A 2 mm steel partition in an inspection cell has a 6 kg control panel hanging behind it. The chamber side needs a plain, dull cover that also backs up the sheet where the panel pulls. Positions are (y from the frame's front, z from the floor).
- The panel's four M5 spacers are screwed from the chamber side at y = 350 and 845, z = 1435 and 1785. The panel's weight acts 65 mm behind the wall.
- Four M5 screws into a welded post pass at y = 410, z = 1030, 1240, 1450 and 1660; they may be 0.5 mm off.
- A camera hood ends at y = 328. The partition ends at y = 905 and z = 1855. Two of its own M5 screws, with heads 9.5 mm wide, sit at y = 855, z = 820 and 1845.
- A frame tube crosses at y = 868 to 908, z = 1060 to 1100.
- A conveyor ends close to the wall at y below 390, up to z = 930. Its parts, 15 mm high, leave through a window in the partition, y = 206 to 384, z = 909 to 996.
- Keep it under 4 kg. Five a year.

Pull on the wall is small: 60 N x 65 mm over 350 mm is 11 N for the upper pair of spacers. A second sheet behind the screw heads spreads it, and 2 mm is enough. In aluminium 5052-H32 the sheet weighs 2.8 kg; in steel it would be over 8 kg. It is laser-cut flat, and powder coating makes it dull.

The outline runs from y = 330, 2 mm beside the hood, to 903, and up to z = 1830, 10 mm under the head of the partition's upper screw. Its lower edge is at 840, 15 mm above the head of the lower one, but steps up to 990 for y below 600, which clears the conveyor's end. There it covers the top 6 mm of the window's corner, 45 mm above the parts. A notch leaves 3 mm round the frame tube.

The spacers' holes are 5.5 mm, since the panel's own pattern sets them. Those over the welded post are 6.6 mm, to take up its error.

The part in OpenSCAD (millimetres):

```openscad
// Backdrop, drawn flat: x is the brief's y, and y is its z. The face at z = 0 lies on the partition.

$fn = 96;

CLEAR = [[4, 4.5], [5, 5.5], [6, 6.6], [8, 9]];  // ISO 273 clearance holes
DEPTH = 910;
TUBE = 40;
HALF = TUBE / 2;
SILL = 1100;
SHEET = 2;
GAP = 5;
WALL_POSTS = [180, 410];
WALL_SCREWS = [1030, 1240, 1450, 1660];
SILL_NOTCH = [[DEPTH, SILL - HALF], [2 * (TUBE + GAP), TUBE + 6]];
BACKDROP = [[330, 990], [600, 990], [600, 840], [903, 840], [903, 1830], [330, 1830]];
CONTROL_AT = [570, 1610];
SPACERS = [for (y = [350, 845], z = [-175, 175]) [y, CONTROL_AT[1] + z]];


module drill(places, d) {
    for (place = places)
        translate(place) circle(d = d);
}

// Rounds the inner and outer corners of a profile.
module rounded(r) {
    offset(r = r) offset(r = -2 * r) offset(delta = r) children();
}

translate([0, 0, -SHEET])
    linear_extrude(SHEET)
        difference() {
            rounded(3) polygon(BACKDROP);
            translate(SILL_NOTCH[0])
                rounded(4) square(SILL_NOTCH[1], center = true);
            drill(SPACERS, lookup(5, CLEAR));
            drill([for (z = WALL_SCREWS) [WALL_POSTS[1], z]], lookup(6, CLEAR));
        }
```
